Design the gear through which a timer motor turns a dryer's cams, and which stands still while a hand turns them. It is driven 6.5 times slower than a 10-tooth polyamide pinion of module 0.8, shifted by +0.35, on a centre distance of 30 mm. Measured along the axis from the cams' flat friction face, an 18.5 to 20 mm radius ring, the pinion reaches from 2 mm behind to 3.8 mm ahead; a 13 mm round hub runs 2.5 mm ahead of the face and on through a hollow behind it; a pawl's arm lies 1.8 mm behind the face, outside the ring. A spring, whose fingers reach out to 22.6 mm radius, presses from the front with 22 N at about 21.5 mm, the clutch slips at 0.21 N m, and 300,000 gears a year are wanted.

It rubs on the hub, the friction face and the spring, and meshes with polyamide. Acetal slides well on all of them and is unlike the pinion.

The ratio asks for 65 teeth, 52 mm across the pitch circle. Their shift of −0.35 cancels the pinion's, so the centre distance stays 30 mm. When the clutch slips, the teeth carry only 0.21 / 0.026 = 8 N, and 4 mm of width is ample.

A flat web, 2 mm thick, is the clutch disc. The rim starts at 23.2 mm radius, so the spring has room inside it. The teeth reach 1 mm behind the friction face, which leaves 0.8 mm to the pawl's arm. A short collar goes back into the cams' hollow and lengthens the bore to 3 mm, with 0.2 mm of play.

All teeth lie in one half of the mould, and three gates near the middle let it shrink round.

The model, in FreeCAD:

```python
"""Cam gear. Free on the hub, its web between the clutch spring and the cams.
Z runs forward along the axis, and the cams' friction face is at Z = 24.
"""

from math import acos, cos, degrees, pi, radians, sin, tan

import FreeCAD as App
import Part
from FreeCAD import Vector

PLAY = 0.2
SEAT_D = 13
MODULE = 0.8
GEAR_TEETH = 65
BACKLASH, SHIFT, GEAR_RIM_R = 0.12, 0.35, 23.2
GEAR_Z, GEAR_W, WEB_T = 23, 4, 2
WEB_Z = GEAR_Z + (GEAR_W - WEB_T) / 2


def polar(r, angle):
    return Vector(r * cos(radians(angle)), r * sin(radians(angle)), 0)


def teeth(module, count, shift):
    """An involute gear's outline, with a tooth on +X."""
    pitch = module * count / 2
    base, tip, root = pitch * cos(radians(20)), pitch + module * (1 + shift), pitch - module * (1.25 - shift)
    thick = module * (pi / 2 + 2 * shift * tan(radians(20))) - BACKLASH / 2

    def half(r):
        roll = acos(base / r)
        return degrees(thick / 2 / pitch + tan(radians(20)) - radians(20) - tan(roll) + roll)

    step = 360 / count
    middle = (2 * root + tip) / 3
    edges = []
    for k in range(count):
        a = k * step
        start, end = polar(root, a - half(root)), polar(root, a + half(root))
        tip_start, tip_end = polar(tip, a - half(tip)), polar(tip, a + half(tip))
        edges += [
            Part.Arc(start, polar(middle, a - half(middle)), tip_start).toShape(),
            Part.LineSegment(tip_start, tip_end).toShape(),
            Part.Arc(tip_end, polar(middle, a + half(middle)), end).toShape(),
            Part.LineSegment(end, polar(root, a + step - half(root))).toShape(),
        ]
    return Part.Wire(edges)


def ring(outer_r, inner_r, z, height):
    outer = Part.makeCylinder(outer_r, height, Vector(0, 0, z))
    return outer.cut(Part.makeCylinder(inner_r, height, Vector(0, 0, z)))


rim = (
    Part.Face(teeth(MODULE, GEAR_TEETH, -SHIFT))
    .extrude(Vector(0, 0, GEAR_W))
    .translated(Vector(0, 0, GEAR_Z))
    .cut(Part.makeCylinder(GEAR_RIM_R, GEAR_W, Vector(0, 0, GEAR_Z)))
)
web = ring(GEAR_RIM_R + 0.7, (SEAT_D + PLAY) / 2, WEB_Z, WEB_T)
collar = ring((SEAT_D + PLAY) / 2 + WEB_T, (SEAT_D + PLAY) / 2, GEAR_Z, WEB_Z - GEAR_Z)

# The corners between web and rim
gear = rim.fuse(web).removeSplitter()
corners = [
    e for e in gear.Edges
    if isinstance(e.Curve, Part.Circle)
    and abs(e.Curve.Radius - GEAR_RIM_R) < 0.001
    and WEB_Z - 0.01 < e.Curve.Center.z < WEB_Z + WEB_T + 0.01
]
gear = gear.makeFillet(0.4, corners)

result = gear.fuse(collar).removeSplitter()
Part.show(result)
```
